- Two of these, one on each side, join the two servos of a walking robot's ankle into one block.
- Datum: the ankle's pitch axis; y forward, z up, in mm.
- Pitch servo: M2 threads at y ±12.5, z -6 and -30. Its 22 mm horn turns about the datum on one side.
- Roll servo, behind it: M2 threads at y -38.5 and -23.5, z -17 and 7, level with the first servo's face.
- The roll servo's plug comes out at y -20.5, z -5. It is 4.4 mm wide and reaches down to z -11.2, and its boot runs up to z 8.5.
- The leg's cheek is 5 mm from the servos' faces; screw heads are 2 mm high.
- Load: 3.6 N m between the servos, shared by two plates.
- Twelve a year, indoors.

Both servo faces are flush, so a flat plate is enough: 1.52 mm 5052, cut by laser. With the screw heads it takes 3.5 of the 5 mm beside the cheek.

Four screws hold the pitch servo and three the roll servo. The fourth hole, at y -23.5, z 7, is left out because its screw head would meet the plug's boot; the outline is notched there. The three screws share 1.8 N m, and the most heavily loaded one takes about 57 N, or 19 MPa of bearing pressure on 1.52 x 2 mm.

The top edge is scooped to 11.5 mm radius round the 22 mm horn. With this scoop on every plate, one shape fits both sides of both ankles. A window between the pitch servo's screws saves mass.

CAD program (CadQuery, mm):

```python
"""Ankle plate. Joins the pitch servo's face to the roll servo's side; the sketch's x is the robot's y."""

import cadquery as cq

M2_FREE = 2.2
STRUT = 3.5
CORNER = 2.0
PLATE = 1.52
HALF = 15.5
TAIL, NOSE = 11.5, 34.5
HORN_D = 22.0
HORN_WAY = HORN_D + 1
NEAR, FAR, LUG, FLANK = 6.0, 30.0, 12.5, 7.5  # M2 holes in the faces (LUG) and in the sides (FLANK)
LUGS = [(u, v) for v in (NEAR, FAR) for u in (-LUG, LUG)]
FLANKS = [(u, v) for v in (NEAR, FAR) for u in (-FLANK, FLANK)]
ANKLE_RISE = NOSE - TAIL
ANKLE_HOLES = [(u, -v) for u, v in LUGS] + [(u - 2 * HALF, v - ANKLE_RISE) for u, v in FLANKS[:3]]

shape = [(16, -2.5), (-16, -2.5), (-16, -13.5), (-25, -13.5), (-35.5, 10.5), (-42, 10.5), (-42, -20),
         (-16, -33.5), (16, -33.5)]

# the window is drawn along the middle of its struts
window = (
    cq.Workplane("XY")
    .polyline([(-10, -30), (10, -30), (13, -14), (-13, -14)])
    .close()
    .offset2D(-STRUT / 2)
    .extrude(PLATE)
    .edges("|Z")
    .fillet(CORNER)
)

result = (
    cq.Workplane("XY")
    .polyline(shape)
    .close()
    .extrude(PLATE)
    .edges("|Z and (not (<X or <Y))")
    .fillet(2)
    .edges("|Z and (<X or <Y)")
    .fillet(3)
    .pushPoints([(0, 0)])
    .circle(HORN_WAY / 2)
    .cutBlind(PLATE)
    .pushPoints(ANKLE_HOLES)
    .circle(M2_FREE / 2)
    .cutBlind(PLATE)
    .cut(window)
)
```
